- Clamps a sampler's drop tube onto a quartz reactor tube by squeezing an O-ring round the quartz.
- Datum: the drop tube's lower end face. Above it is an M30 x 1 outside thread, 9 mm long, then a 19 mm neck.
- A loose washer, 22.8 across with an 18.5 bore, presses the O-ring upward. Its underside is 2 mm below the datum when the ring is first touched, and 1.5 below when it grips.
- The quartz is 18 mm outside and passes through. Nothing but the O-ring may touch it.
- The analyzer's top is 17 mm below the datum, and fingers must reach in.
- Tightened by hand only, with 2 N m at most.
- Up to 120 °C.
- Yearly need: 120.

Hand-tight means a large, rough grip: 38 mm across and 13 high, with a straight knurl over 7 mm. When the ring grips, 17 - 1.5 - 2 = 13.5 mm remains below the nut for fingertips.

The floor that presses the washer is 2 mm thick. On a greased thread a 2 N m turn gives roughly 2 / (0.15 x 0.03) = 444 N, which shears the floor round the washer with 444 / 143 = 3.1 MPa. Bending is harder on it: from the middle of the washer's face, at a radius of 10.3 mm, to the wall at 15.2 is a lever of 4.9 mm, which gives about 6 x 444 x 4.9 / (2 x pi x 15.2 x 2 x 2) = 34 MPa. 303 yields at about 200 MPa, so the floor holds. Its 18.5 bore stays 0.25 mm clear of the quartz all round.

Above the floor, a relief 30.4 across and 2.5 high gives the threading tool room to stop. The thread then runs 8.5 mm to the top, and 8 mm of it is engaged when the ring grips.

I turn it from 303, which stands the heat bare and cuts freely. Stainless on stainless can seize, so the thread gets a smear of grease.

Bare steel at 120 °C burns fingers at a touch, and the nut has nothing to keep them off it. So I ask the analyzer's designer for a hot-surface sign (ISO 7010 W017), 25 mm high, on the analyzer's top. It belongs on the side where the hand reaches in, centred 45 mm from the quartz's axis so that the sampler doesn't hide it, with the words "Heater off. Let the nut cool below 45 °C before turning it." The manual says the same, and has the nut checked with a contact thermometer first. The sign only warns: a hot nut still burns whoever ignores it.

The part in CadQuery (millimetres):

```python
"""Reactor nut. Knurled; it squeezes the seal onto the reactor.

z = 0 is its underside, 3.5 mm below the drop tube's lower end face when the ring grips; its thread opens upward.
"""

from math import pi
import cadquery as cq

M30_FINE = (30, 1)
KNURL_PITCH, KNURL_DEPTH = 1.2, 0.2
PRESSER_BORE = 18.5
NUT_D, NUT_H, NUT_CHAMFER, NUT_KNURL_FROM, NUT_KNURL_TO = 38, 13, 1.2, 1.5, 8.5
NUT_FLOOR, NUT_RELIEF_D, NUT_RELIEF_W = 2, 30.4, 2.5


def straight_knurl(d, z0, z1):
    return (
        cq.Workplane("XY", origin=(0, 0, z0))
        .polarArray(d / 2, 0, 360, round(pi * d / KNURL_PITCH))
        .polygon(4, 2 * KNURL_DEPTH)
        .extrude(z1 - z0)
    )


relief = cq.Workplane("XY", origin=(0, 0, NUT_FLOOR)).circle(NUT_RELIEF_D / 2).extrude(NUT_RELIEF_W)

nut = (
    cq.Workplane("XY")
    .circle(NUT_D / 2)
    .extrude(NUT_H)
    .edges("%CIRCLE")
    .chamfer(NUT_CHAMFER)
    .faces(">Z")
    .workplane()
    .cboreHole(PRESSER_BORE, M30_FINE[0], NUT_H - NUT_FLOOR)
    .cut(relief)
    .cut(straight_knurl(NUT_D, NUT_KNURL_FROM, NUT_KNURL_TO))
)

result = nut
```
